A small air cylinder works the lever of a fuel nozzle through this tip on its rod.

- Rod: M6 stud 10 mm long. Its shoulder stands 5 mm ahead of the cylinder's front face when drawn in and 25 mm when run out.
- Lever: when held open, its surface is 50 mm ahead of the cylinder's face. It swings through 18° as it moves, so it meets the tip at a changing angle. Its hinge lies 54 mm ahead of the cylinder's face and 62 mm to the side of the rod's axis; let go, the lever leans toward the cylinder.
- On the way the tip passes a 13 mm hole in the cylinder's bracket and a 15 mm opening in the lever's guard.
- Force: 121 N, at every fill.
- Needed: 100 a year, for outdoor use near petrol.

The length follows from the lever when it is let go, which must be free so that the nozzle shuts: the tip is 23 mm long. The diameter is 12 mm, which passes the bracket's hole with 0.5 mm to spare all round and leaves 3 mm of wall round the M6 thread.

Swung back by 18°, the lever leaves the rounded tip room only up to 28.8 mm ahead of the cylinder's face. With the rod drawn in, the tip stands at 5 + 23 = 28 mm, 0.8 mm clear of the lever. A tip of 25 mm would reach the held lever at 50 mm, but drawn in it would stand at 5 + 25 = 30 mm. It would keep the lever pressed by 1.2 mm, about 1°, and the nozzle might not shut.

The tip misses the lever's held place. Run out, it stands at 25 + 23 = 48 mm, which holds the lever open about 2° short. No length of tip cures this and still frees the lever: from 28.8 to 50 mm is 21.2 mm, and the rod moves only 20 mm. A cylinder with a 25 mm stroke would cure it, with a tip of 20 mm that stands at 25 mm drawn in and at 50 mm run out. The lead engineer must choose between that cylinder and a lever held 2° short. The thread's hole, 16.5 mm deep to the drill's point, leaves 6.5 mm of metal in front.

The lever turns while it is pushed, so a sharp edge would dig into it. The front edge therefore has a 4 mm radius, on which the lever can slide.

The thread is 12 mm deep for the 10 mm stud, so the rear face seats on the rod's shoulder before the stud touches bottom. Solid metal stays behind the tip. It is turned from 12 mm aluminium bar in one short job.

The part in CadQuery (millimetres):

```python
"""Pusher. z = 0 is its rear face, on the rod's shoulder; the tip points to +z."""

import cadquery as cq

PITCH = {3: 0.5, 4: 0.7, 5: 0.8, 6: 1, 8: 1.25, 10: 1.5, 12: 1.75}


def tapped(m, length):
    """The room that a blind tapped hole takes from z = 0 up, its thread at the major diameter."""
    pitch = PITCH[m]
    core = round((m - pitch) * 20) / 20
    r, end = core / 2, length + 3 * pitch
    return (
        cq.Workplane("XZ")
        .polyline([(0, -0.5), (m / 2, -0.5), (m / 2, length), (r, length), (r, end), (0, end + 0.6 * r)])
        .close()
        .revolve(360, (0, 0), (0, 1))
    )


TRIGGER_Y = -84
TRIGGER_T = 10
TRIGGER_STROKE = 20
LEVER_AT = cq.Vector(0, -40, -33)
PUSHER_Z = 5 + TRIGGER_STROKE
PUSHER_L = LEVER_AT.y - 4 - (TRIGGER_Y - TRIGGER_T) - PUSHER_Z - 2  # 2 short of the held lever, to clear it when it is let go


def make_pusher():
    pusher = (
        cq.Workplane("XZ")
        .moveTo(0, 0)
        .lineTo(6 - 0.5, 0)
        .lineTo(6, 0.5)
        .lineTo(6, PUSHER_L - 4)
        .tangentArcPoint((6 - 4, PUSHER_L), relative=False)
        .lineTo(0, PUSHER_L)
        .close()
        .revolve(360, (0, 0), (0, 1))
    )
    return pusher.cut(tapped(6, 12))


result = make_pusher()
```
